In a fraction collector, an arm travels sideways on a single rail. This block joins the arm to the rail's runner and to the drive belt. Datum: the centre of the runner's top face.
- Runner: 35 mm along the rail, 27 mm across; M3 threads 15 mm apart along and 20 mm across, 3.5 mm deep. It must meet the end stops first; their screw heads stand 4.5 mm above the datum.
- Arm: underside 33 mm up, 8 mm thick, with two M4 screws from above, 25 mm apart along the rail, on the centreline. It weighs about 14 N, centred 145 mm in front.
- Drive belt: held by a clamp 4.4 mm wide, 14 mm long and 9 mm high, centred 21.9 mm behind, its bottom level with the datum. The return strand runs 32 mm behind.
- The arm's own belt, a loop 11.6 mm wide, passes front to back over the centre, 12 to 18 mm up. Its motor pulley, 13 mm across, is centred 35 mm behind, its underside 10.5 mm up; the motor slides 1.5 mm forward or back to set the tension.
- 1,000 a year, in solvent vapour.

Two belts cross at this block, and that shapes it. The arm's belt runs through a channel 16 mm wide, 2.2 mm clear on each side, with its floor 1 mm below the belt. What remains is two pillars that carry the arm.

The arm tips forward with 14 x 145 = 2,030 N mm. The pillars' front edge is 14.5 mm ahead of the M4 screws, so these share about 2,030/14.5 - 14 = 126 N, which threads 10 mm deep in 6061-T6 hold easily.

Along the rail the body is 34 mm, 1 mm shorter than the runner, so the runner reaches the end stops first. Four 6 mm bores let the M3 screws drop in from above.

A low tail at the back holds the drive belt's clamp in a slot cut from below, and a set screw through its rear wall grips it. The tail ends 28.1 mm back, clear of the return strand. The arm's pulley comes closer: its rim is 35 - 6.5 = 28.5 mm back and reaches 0.5 mm below the tail's top. A square edge would leave it 0.4 mm, and with the motor slid fully forward the rim would run 1.1 mm into the tail. So the tail's top rear edge has a 2.5 mm chamfer. Level with the rim's underside, the tail then ends 28.1 - 2.5 + 0.5 = 26.1 mm back, 0.9 mm clear of the rim at its foremost, 27 mm back.

Milling from a block suits the crossed slots at this volume. Anodising protects the surface.

The part in CadQuery (millimetres):

```python
"""Arm mount."""

from math import radians, tan
import cadquery as cq

PITCH = {3: 0.5, 4: 0.7, 5: 0.8, 6: 1, 6.35: 0.907, 8: 1.25, 10: 1, 12: 1, 14: 1, 16: 1.5, 20: 1, 30: 1.5}
CLEAR = {3: 3.4, 4: 4.5, 5: 5.5}
BAY_TOP = 295
BEAM_Z = 341
RAIL_Y = 366
RUNNER_W = 27
RUNNER_H = 13
X_BELT_Y = 393
BELT_R = 4.4
BELT_T = 1.4
BELT_H = 18
MOUNT_H = BEAM_Z - BAY_TOP - RUNNER_H
JAW_W = 4.4
JAW_H = 9


def block(x0, x1, y0, y1, z0, z1):
    return cq.Workplane("XY", origin=(x0, y0, z0)).box(x1 - x0, y1 - y0, z1 - z0, centered=False)


def tap(d, depth):
    """A blind thread over its pilot hole."""
    pilot = (d - PITCH[d]) / 2
    end = depth + 3 * PITCH[d]
    return (
        cq.Workplane("XZ")
        .polyline([
            (0, 0), (d / 2, 0), (d / 2, -depth), (pilot, -depth),
            (pilot, -end), (0, -end - pilot / tan(radians(70))),
        ])
        .close()
        .revolve(360, (0, 0), (0, 1))
    )


jaw = X_BELT_Y - RAIL_Y - BELT_R - BELT_T / 2 - JAW_W / 2
tail = jaw + JAW_W + 4
floor = JAW_H + 2
front = -RUNNER_W / 2 - 1

part = (
    cq.Workplane("XY")
    .moveTo(-17, front)
    .lineTo(17, front)
    .lineTo(17, 15)
    .lineTo(7 + 6.5, 15)
    .tangentArcPoint((7, 15 + 6.5), relative=False)
    .lineTo(7, tail)
    .lineTo(-7, tail)
    .lineTo(-7, 15 + 6.5)
    .tangentArcPoint((-7 - 6.5, 15), relative=False)
    .lineTo(-17, 15)
    .close()
    .extrude(MOUNT_H)
    .cut(block(-8, 8, -20, 15, floor, MOUNT_H))
    .cut(block(-20, 20, 15, tail, floor, MOUNT_H))
    .cut(block(-20, 20, jaw, jaw + JAW_W + 0.1, 0, JAW_H))
    .faces(">Y").edges(">Z").chamfer(2.5)  # clears the arm's pulley
)

# Mount screws
part = (
    part.copyWorkplane(cq.Workplane("XY", origin=(0, 0, MOUNT_H)))
    .rarray(15, 20, 2, 2)
    .cboreHole(CLEAR[3], 6, MOUNT_H - 7)
)

# Beam screws
for x in (-12.5, 12.5):
    part = part.cut(tap(4, 10).translate((x, 0, MOUNT_H)))

# Belt grip screw
part = (
    part.copyWorkplane(cq.Workplane("XZ", origin=(0, tail, BELT_H - RUNNER_H)))
    .circle(3 / 2)
    .cutBlind(5)
)

result = part
```
